Keep a helical pinion from sliding off its shaft. That is all this piece does, but a 500 kg load hangs on that pinion.

Measure from the pinion's outer end. The shaft is 40 mm in diameter and stops 1 mm inside it, with an M16 thread 36 mm deep in its centre. The keyway in the pinion's bore reaches 23.3 mm from the axis, and the tooth roots begin at 34 mm. The far end of the pinion rests on a shoulder. A ram wall passes 27 mm away, and whatever holds the piece must clear it as well. The helix pushes outward with up to 5.1 kN. There is a little oil about. Forty a year will do.

A flat disc under one M16 bolt is enough. It is 50 mm in diameter, so it covers the open end of the keyway and holds the key in, yet stays well inside the tooth roots. Because the shaft ends 1 mm short, the disc bears on the pinion and presses it against its shoulder.

It touches the pinion on a ring from 40 to 50 mm, about 700 mm², so 5.1 kN gives only 7 N/mm² there. Bending matters more: from the edge of the bolt's head to the middle of that ring is about 10 mm, which gives some 120 N/mm² in 6 mm plate. S235 carries that, but a fully tightened M16 would dish the disc, so the bolt gets a low torque and thread lock.

With a 10 mm bolt head the whole stack is 16 mm, 11 mm clear of the ram. The hole is 17.5 mm. Disc and hole are laser-cut in one go, then blackened, as paint would settle under the bolt.

CAD program (CadQuery, mm):

```python
"""Lift pinion cap."""

import cadquery as cq

THIN = 6
CLEAR = {6: 6.6, 8: 9, 10: 11, 12: 13.5, 16: 17.5, 20: 22}  # ISO 273 clearance holes
LIFT = dict(cap=50, thread=(16, 36))

output = LIFT

result = (
    cq.Workplane("XY")
    .circle(output["cap"] / 2)
    .circle(CLEAR[output["thread"][0]] / 2)
    .extrude(THIN)
)
```
